- Keeps the battery of a robot vacuum from rattling. Two alike pads lie under the pack and press it up against a fixed roof.
- Datum: the inner face of the bottom cover, which is flat here.
- Battery: 135 mm long, 37.4 mm square, 415 g. Its long edges are rounded to 9 mm, so its underside is flat over a width of 19.4 mm.
- With the cover screwed on, the battery's underside is 2.2 mm above the datum.
- The pads sit on the battery's centreline, about 40 mm to each side of its middle.
- Each must stay in place on the cover while the cover is turned over and fitted.
- Indoors, 5 to 40 °C, with some warmth from the cells.
- 600,000 a year.

The gap is 2.2 mm and varies with two mouldings and a wrapped pack, so the pad has to be a soft spring. Self-adhesive foam does that and stays on the cover during assembly.

At 3 mm thick it is squeezed by 0.8 mm, or 27%. A few tenths of error in the gap still leave it pressing.

The pad is 28 × 18 mm. The 18 mm stays inside the battery's 19.4 mm flat, so the whole face bears. Two pads give about 1,000 mm². The pack weighs 4.1 N, so a foam that pushes back with 10 kPa at this squeeze gives 10 N, more than twice the weight. That is the figure to ask of the foam's supplier.

It is a plain blank for a rule die. Corners of 2 mm radius peel less easily than sharp ones.

CAD program (CadQuery, mm):

```python
"""Battery pad."""

import cadquery as cq

result = cq.Workplane("XY").rect(28, 18).extrude(3).edges("|Z").fillet(2)
```
